- Closes a robot joint from below, holds its bearing's outer ring in place and carries the shaft seal.
- Datum: joint axis, and the flat underside of the link round it; z up. At the shoulder this flat is the floor of a recess, 81 mm across and 6 mm deep.
- The link has a 65 mm bore. The ring's lower face lies in it at z = 2. A shim over the ring is picked to the measured parts, so that the cap nips the ring by 0.05 mm.
- Eight M3 screws come from below on a 72 mm circle, the first at 22.5°, into threads above the link.
- The seal is 45 x 55 x 4 mm and runs on a 45 mm ring. Its lip follows 0.1 mm of run-out.
- The next link turns past at z = -10.
- The arm hangs on the bearing: 380 N and 165 N m at the worst stop.
- Grease inside, metal dust outside.
- 240 a year.

Everything here is round about one axis, so I turn it from 6061 and drill the screw circle.

A 2 mm spigot enters the link's bore and presses on the bearing's ring. It is 64.92 mm across, so the cap can sit at most 0.04 mm off centre, well within what the seal's lip follows.

The seal sits in a 55 mm bore on a 2 mm floor. The floor's own 49 mm hole clears the turning ring by 2 mm all round.

The flange is 79 mm across and 5 mm thick. The M3 heads stand 3 mm below it, which leaves 2 mm to the passing link. The 165 N m loads the worst screw with 4 × 165 / (8 × 0.072) = 1.15 kN, and the weight adds about 50 N. A class 12.9 M3 holds that.

The part in CadQuery (millimetres):

```python
"""Bearing cap. Its spigot centres the seal in the bearing's bore, within the 0.1 that a lip follows.
The link's underside, the brief's z = 0, lies at z = 10 here."""

import cadquery as cq

CLEAR = {2: 2.4, 3: 3.4, 4: 4.5, 5: 5.5, 6: 6.6, 8: 9}
JOINT_D, JOINT_PCD, JOINT_BOLTS = 79, 72, 8
ROLLER_OD = 65
ROLLER_Z = 12
LINK_Z = 10
CAP_Z = 5
SEAL_OD = 55
CAP_PLAY = 0.08


def turned(profile):
    """Revolves (diameter, z) corners about z."""
    return cq.Workplane("XZ").polyline([(d / 2, z) for d, z in profile]).close().revolve(360, (0, 0, 0), (0, 1, 0))


spigot = ROLLER_OD - CAP_PLAY
cap = turned([(49, 3), (61, 3), (62, 3.5), (62, CAP_Z), (JOINT_D - 1, CAP_Z), (JOINT_D, CAP_Z + 0.5), (JOINT_D, LINK_Z), (spigot, LINK_Z), (spigot, ROLLER_Z - 0.3), (spigot - 0.6, ROLLER_Z),
              (SEAL_OD + 1, ROLLER_Z), (SEAL_OD, ROLLER_Z - 0.8), (SEAL_OD, CAP_Z), (49, CAP_Z)])
cap = (
    cap.copyWorkplane(cq.Workplane("XY", origin=(0, 0, LINK_Z)))
    .polarArray(JOINT_PCD / 2, 22.5, 360, JOINT_BOLTS)
    .hole(CLEAR[3], LINK_Z)
)

result = cap
```
